A driverless cart for 150 kg pulls and brakes through two drive wheels on dusty concrete. Design the tread that goes on their aluminium rims.

- Rim: 113 mm across and 40 mm wide. It has two grooves, each 4 mm wide and 1.5 mm deep, 10 mm either side of the middle, and a knurl between them.
- The axle's centre is 62.5 mm above the floor.
- A fixed hood surrounds the wheel, 65 mm from the axle's centre.
- Load: 300 N on each wheel, and up to 180 N of pull or braking at the floor, in both directions.
- It must stay on the rim for the wheel's life and turn on the spot without its edges tearing.
- 400 a year; a small mould is affordable.

Axle height and rim leave a tread 6 mm thick. I choose thermoplastic polyurethane, which grips and resists wear on concrete, and mould it straight onto the rim. That needs no separate fitting, and the material fills both grooves, so the tyre can't walk off sideways.

The grooves run all the way round, so only the knurl and the bond keep the tyre from turning on the rim. Polyurethane doesn't stick to bare aluminium: the rim must be degreased and coated with a bonding agent before moulding. The pull is then light for the joint: 180 N at the floor are 199 N at the rim, and over its 14,200 mm² that is 0.014 MPa. If the bond fails, the knurl, which fills the 16 mm between the grooves, carries 0.035 MPa.

The mould parts in the middle of the tread. Each half of the surface therefore falls away by 1 degree toward its edge, which is the draft that lets the halves open. It also gives the tyre a crown: 125 mm across in the middle and 0.7 mm less at the edges. Both outer edges are rounded by 3 mm, since a sharp edge would tear first when the wheel turns on the spot. The hood stays 2.5 mm away.

The part in OpenSCAD (millimetres):

```openscad
// Tyre. The tread is crowned by a degree each way, which is also its draft.
//
// z runs outward along the axle, from the inner face of the arm that carries the wheel; the tyre's middle is at z = 55.

$fn = 240;
eps = 0.01;

TRACK = 430;
WHEEL_D = 125;
WHEEL_W = 40;
TREAD = 6;
ARM_X = 160;
WHEEL_AT = TRACK / 2 - ARM_X;
RIM_D = WHEEL_D - 2 * TREAD;
// two grooves and a knurl between them key the tyre
RIM_GROOVE_AT = 10;
RIM_GROOVE_W = 4;
RIM_GROOVE_DEEP = 1.5;

WHEEL_IN = WHEEL_AT - WHEEL_W / 2;
WHEEL_OUT = WHEEL_AT + WHEEL_W / 2;

CROWN = 1;  // degrees
EDGE_R = 3;

edge = WHEEL_D / 2 - WHEEL_W / 2 * tan(CROWN);

module rim_grooves() {
    for (side = [-1, 1])
        translate([RIM_D / 2 - RIM_GROOVE_DEEP, WHEEL_AT + side * RIM_GROOVE_AT - RIM_GROOVE_W / 2])
            square([RIM_GROOVE_DEEP + eps, RIM_GROOVE_W]);
}

module section() {
    // centre of the arc that touches both the side and the sloping tread
    arc_x = edge + EDGE_R * tan(CROWN) - EDGE_R / cos(CROWN);
    intersection() {
        hull() {
            polygon([[RIM_D / 2, WHEEL_IN], [WHEEL_D / 2, WHEEL_AT], [RIM_D / 2, WHEEL_OUT]]);
            for (z = [WHEEL_IN + EDGE_R, WHEEL_OUT - EDGE_R])
                translate([arc_x, z])
                    circle(r = EDGE_R, $fn = 96);
        }
        // the arcs are wider than the tread is thick, so the bore trims them
        translate([RIM_D / 2, WHEEL_IN - eps])
            square([TREAD + eps, WHEEL_W + 2 * eps]);
    }
}

rotate_extrude() {
    section();
    rim_grooves();
}
```
